On a vacuum gripper, suction cups hang in pairs, one close to each side of an aluminium rail, and each pair must slide along to suit the sheet. The rail is 40 mm square with 3 mm corner radii and has a slot in its upper face for an M6 nut. Each cup's stem has an M12 thread, 20 mm long, above a 20 mm collar, and a thin nut 18 mm across flats. The collars must bear 37 mm below the rail's upper face. A cup pulls with 75 N. A gripper takes fourteen of these holders, so 4,200 are made a year.

Sliding and carrying two cups from one screw leads to a hat-shaped strap over the rail. At 4,200 a year, laser cutting and four bends need no special tool. It is mild steel, 28 mm wide and 6.35 mm thick, drilled and zinc-plated.

The bends have a 9 mm inside radius. The strap therefore stands 6 mm off each side of the rail, so that the radius clears the 3 mm corner and the top lies flat. The stems stand 52 mm from the middle. There the nut's corner, 10.4 mm out, just misses the lower bend, which ends at 41.4 mm. Any closer and the nut would ride up on the radius.

Each foot runs 14 mm past the centre of its 13.5 mm hole. The pull of 75 N stresses the strap most at the hole in its top, by only 75 × 35 / 144 = 18 MPa. One 6.6 mm hole in the top takes the M6 screw, so loosening a single screw frees the pair.

The model, in CadQuery:

```python
"""Cup saddle. A hat that sits over a rail; z = 0 is the rail's top, and z runs down from it."""

import cadquery as cq

BAR = 6.35
CLEAR = {3: 3.4, 4: 4.5, 5: 5.5, 6: 6.6, 8: 9, 10: 11, 12: 13.5, 16: 17.5, 20: 22, 25: 25.5}

PROFILE = 40
SADDLE_GAP = 6
SADDLE_R = 9
SADDLE_FOOT = 37
SADDLE_W = 28
CUP_AT = 52

SADDLE_HALF, SADDLE_END = PROFILE / 2 + SADDLE_GAP + BAR, CUP_AT + 14

half, end, foot = SADDLE_HALF, SADDLE_END, SADDLE_FOOT - BAR
inner = half - BAR

# The bent strip, with square corners
saddle = (
    cq.Workplane("XZ")
    .polyline(
        [
            (end, foot),
            (half, foot),
            (half, -BAR),
            (-half, -BAR),
            (-half, foot),
            (-end, foot),
            (-end, SADDLE_FOOT),
            (-inner, SADDLE_FOOT),
            (-inner, 0),
            (inner, 0),
            (inner, SADDLE_FOOT),
            (end, SADDLE_FOOT),
        ]
    )
    .close()
    .extrude(SADDLE_W / 2, both=True)
)

# Inside and outside of the bends
saddle = saddle.edges(
    cq.selectors.BoxSelector((-half - 1, -1, -1), (half + 1, 1, foot + 1))
).fillet(SADDLE_R)
saddle = saddle.edges("|Y and (>Z or <Z) and (not (<X or >X))").fillet(SADDLE_R + BAR)

# Screw holes: one in the crown, one in each foot for the cups' stems
saddle = saddle.copyWorkplane(cq.Workplane("XY")).circle(CLEAR[6] / 2).cutThruAll()
saddle = (
    saddle.copyWorkplane(cq.Workplane("XY", origin=(0, 0, SADDLE_FOOT)))
    .pushPoints([(CUP_AT, 0), (-CUP_AT, 0)])
    .hole(CLEAR[12])
)

result = saddle
```
